A robot's connector box is closed at both ends by flat metal faces, and both joints must keep out dust and splashed coolant.

- Smallest mating outline: 237 × 163 mm, corners R20.5. The box opening is 226 × 152 mm; the seal may stand up to 3 mm into it, and further round the screws.
- From the centre, M6 screws pass at (±103, ±66). They clamp the joint to the base.
- M5 screws pass at (±45, ±73) and (±110, 0). They clamp the rear plate.
- Each joint uses only its own screws. The other pattern must not open a leak there.
- The tightened faces stand 0.8 mm apart.
- The rear joint is opened for service. Oil and grease may reach both.
- 800 a year, two per robot.

Both joints share one outline, so I put both screw patterns into one gasket. One steel-rule die then serves all 800, and nobody can fit the wrong one.

I choose nitrile rubber for the oil. A 1 mm sheet squeezed to 0.8 mm gives 20 % compression.

The outside follows the 237 × 163 mm plate. The inside is 222 × 148 mm, which leaves a rim 7.5 mm wide and stands 2 mm into the box opening. The rim swells inward round the screws, and each hole has at least 3 mm of rubber round it. The holes are 6.6 mm for M6 and 5.5 mm for M5.

Where a pattern is idle, its holes must not reach the outer edge. The M5 holes come closest, and 5.75 mm of unbroken rubber remains outside them.

The part in build123d (millimetres):

```python
"""Box gasket."""

from build123d import *

GASKET, GASKET_GAP = 1, 0.8  # free and squeezed
CLEAR = {3: 3.4, 4: 4.5, 5: 5.5, 6: 6.6, 8: 9, 10: 11, 12: 13.5}


def corners(x, y, about=(0, 0)):
    return [(about[0] + i * x, about[1] + j * y) for i, j in ((1, 1), (-1, 1), (-1, -1), (1, -1))]


def rounded_box(width, height, radius):
    face = Face.make_rect(width, height)
    return face.fillet_2d(radius, face.vertices())


BOX_WIDTH, BOX_LOW, BOX_HIGH, BOX_RADIUS, BOX_WALL = 240, 5, 171, 22, 7
BOX_HEIGHT = BOX_HIGH - BOX_LOW
BOX_SCREWS = corners(103, 66)
PLATE_SCREWS = corners(45, 73) + [(110, 0), (-110, 0)]
BOX_BOSS_R, PLATE_BOSS_R = 13, 8
PLATE_SIZE = (BOX_WIDTH - 3, BOX_HEIGHT - 3, BOX_RADIUS - 1.5)


def box_opening(draft_run=0, bosses=PLATE_SCREWS):
    """The opening of the connector box, round its screw bosses, drawn in by draft_run."""
    with BuildSketch() as opening:
        RectangleRounded(BOX_WIDTH - 2 * (BOX_WALL + draft_run), BOX_HEIGHT - 2 * (BOX_WALL + draft_run), BOX_RADIUS)
        with Locations(BOX_SCREWS):
            Circle(BOX_BOSS_R + draft_run, mode=Mode.SUBTRACT)
        with Locations(bosses):
            Circle(PLATE_BOSS_R + draft_run, mode=Mode.SUBTRACT)
        offset(amount=-3)
        offset(amount=3)
    return opening.sketch


def gasket(outer, inner, *holes):
    """A flat gasket, drawn free, about the middle of its squeezed gap. holes: (points, diameter)."""
    with BuildPart() as sheet:
        with BuildSketch(Plane.XY.offset((GASKET_GAP - GASKET) / 2)):
            add(outer)
            add(inner, mode=Mode.SUBTRACT)
            for points, d in holes:
                with Locations(points):
                    Circle(d / 2 + 3)
                    Circle(d / 2, mode=Mode.SUBTRACT)
        extrude(amount=GASKET)
    return sheet.part


result = gasket(rounded_box(*PLATE_SIZE), box_opening(2), (BOX_SCREWS, CLEAR[6]), (PLATE_SCREWS, CLEAR[5]))
```
